At each knee of a drone's landing gear three tubes meet: a carbon leg, an aluminium skid and a carbon brace. A split clamp joins them. Its lower half exists; please design the upper one.

Datum: the point where the tubes' axes meet, in the clamp's split plane. The leg (28 mm) runs up along +y and the skid (25 mm) down along −y, butting at the datum. The brace (20 mm) leaves at 73° from the leg, toward +x, and starts 19 mm out.

The lower half has tapped M3 holes at (20.5, ±35) and at 16.5 mm either side of the brace's axis, 50 mm out. It has tapped M4 holes at (0, ±26) for bolts that cross leg and skid.

A hard landing sends 533 N up the leg and pulls the brace with about 170 N. Mud, fertiliser, washing. The same part must fit all four knees: 80,000 a year.

Three bores at an odd angle, in one thin shell, 80,000 times a year: that is a die casting. I use A380, parted at the split, with every hole cored so that nothing is machined. Paint protects it.

The shell is 2.3 mm thick beside leg and brace, and 3.8 mm beside the skid, whose smaller bore lies under the same outside. Over the tubes' crowns it is 0.3 mm thicker. It holds leg and skid over 42 mm each, and its branch reaches 58 mm along the brace. The bore steps from 28 to 25 mm where the two tubes butt.

The bores are 0.3 mm shallower than half round, so the halves do not quite touch when they meet the tubes. The screws therefore squeeze the tubes rather than just the castings.

Four 5 mm ears take the M3 screws beside the tubes. Two raised bosses give the M4 bolts flat seats, 16.5 mm above the split. These bolts pass through leg and skid, so a hard landing does not rely on friction alone. Over 39 mm of half bore the brace's 170 N is 0.14 MPa, little for a clamped or glued joint.

The model, in FreeCAD:

```python
"""Tee cap, the clamp's upper half. z = 0 is its own lower face, 0.3 above the brief's datum: the tubes' axes lie at z = -0.3."""

import math
import FreeCAD as App
import Part
from FreeCAD import Vector

CLEAR = {3: 3.4, 4: 4.5, 5: 5.5, 6: 6.6, 8: 8.2}


def sin(a):
    return math.sin(math.radians(a))


def cos(a):
    return math.cos(math.radians(a))


def tan(a):
    return math.tan(math.radians(a))


def paired(*spots):
    """Each spot and its mirror image across y = 0."""
    return [(x, s * y) for x, y in spots for s in (1, -1)]


FRAME_Z = 490  # height above the ground at which the legs begin; LEG_TOP and LEG_KNEE are places on the whole drone
LEG_D = 28
LEG_TOP = (260, 160, FRAME_Z)
LEG_KNEE = (317, 213, 240)
SKID_D = 25
LEG_WAY = Vector(*LEG_KNEE) - Vector(*LEG_TOP)
BRACE_D = 20
BRACE_WAY = Vector(-LEG_KNEE[0], -LEG_KNEE[1], 0)
BRACE_ANGLE = math.degrees(BRACE_WAY.getAngle(LEG_WAY * -1))
CLAMP_WALL, TEE_L, TEE_BRANCH, TEE_EAR, TEE_PAD, TEE_BOLTS = 2.3, 42, 58, 5, 16.5, paired((0, 26))
TEE_SLIT = 0.3  # left between the halves, so that the screws squeeze the tubes
TEE_EARS = paired((20.5, 35)) + [(50 * sin(BRACE_ANGLE) + s * 16.5 * cos(BRACE_ANGLE), 50 * cos(BRACE_ANGLE) - s * 16.5 * sin(BRACE_ANGLE)) for s in (1, -1)]


def outline(u0, u1, v0, v1, radius, z):
    """A rectangular wire with rounded corners."""
    centres = [(u1 - radius, v0 + radius), (u1 - radius, v1 - radius), (u0 + radius, v1 - radius), (u0 + radius, v0 + radius)]
    arcs = []
    for (u, v), start in zip(centres, (-90, 0, 90, 180)):
        arcs.append([Vector(u + radius * cos(a), v + radius * sin(a), z) for a in (start, start + 45, start + 90)])
    edges = []
    for arc, following in zip(arcs, arcs[1:] + arcs[:1]):
        edges.append(Part.Arc(*arc).toShape())
        edges.append(Part.LineSegment(arc[2], following[0]).toShape())
    return Part.Wire(edges)


def pad(u0, u1, v0, v1, radius, high, draft, at, heading):
    """A rounded block that narrows upward from z = 0."""
    by = high * tan(draft)
    foot = outline(u0, u1, v0, v1, radius, 0)
    top = outline(u0 + by, u1 - by, v0 + by, v1 - by, radius - by, high)
    block = Part.makeLoft([foot, top], True, True)
    block.Placement = App.Placement(Vector(at[0], at[1], 0), App.Rotation(Vector(0, 0, 1), heading))
    return block


def turned(profile, angle=0, z=0):
    """The upper half of a profile of (radius, y) revolved about the y axis, then swung clockwise by angle and moved to z."""
    points = [Vector(r, y, 0) for r, y in profile]
    face = Part.Face(Part.makePolygon(points + points[:1]))
    half = face.revolve(Vector(0, 0, 0), Vector(0, -1, 0), 180)
    half.Placement = App.Placement(Vector(0, 0, z), App.Rotation(Vector(0, 0, 1), -angle))
    return half


def posts(spots, d, z0, z1, draft):
    """Round bosses or cored holes, d across at z0, that narrow toward z1."""
    high = abs(z1 - z0)
    return [Part.makeCone(d / 2, d / 2 - high * tan(draft), high, Vector(x, y, z0), Vector(0, 0, z1 - z0)) for x, y in spots]


def clamp_sleeve(d, start, end, angle=0):
    """A sleeve's outer form, whose ends have draft across the split."""
    return turned([(0, start - 0.8), (d / 2 + CLAMP_WALL, start), (d / 2 + CLAMP_WALL, end), (0, end + 0.8)], angle)


tee = clamp_sleeve(LEG_D, -TEE_L, TEE_L)
branch = clamp_sleeve(BRACE_D, 0, TEE_BRANCH, BRACE_ANGLE)
ears = [pad(-9, 4.2, -4.2, 4.2, 4, TEE_EAR, 2, at, heading) for at, heading in zip(TEE_EARS, (0, 0, -BRACE_ANGLE, 180 - BRACE_ANGLE))]
bosses = posts(TEE_BOLTS, 11, 10, TEE_PAD, 4)
tee = tee.multiFuse([branch] + ears + bosses).removeSplitter()

leg_bore = turned([(0, -TEE_L - 1), (SKID_D / 2, -TEE_L - 1), (SKID_D / 2, -1.5), (LEG_D / 2, 0), (LEG_D / 2, TEE_L + 1), (0, TEE_L + 1)], z=-TEE_SLIT)
brace_r = (BRACE_D + 0.1) / 2
brace_bore = turned([(0, 0), (brace_r, 0), (brace_r, TEE_BRANCH + 1), (0, TEE_BRANCH + 1)], BRACE_ANGLE, -TEE_SLIT)
tee = tee.cut(leg_bore).cut(brace_bore)

for hole in posts(TEE_EARS, CLEAR[3], TEE_EAR, 0, -3) + posts(TEE_BOLTS, CLEAR[4], TEE_PAD, 10, -3):
    tee = tee.cut(hole)

result = tee.removeSplitter()
Part.show(result)
```
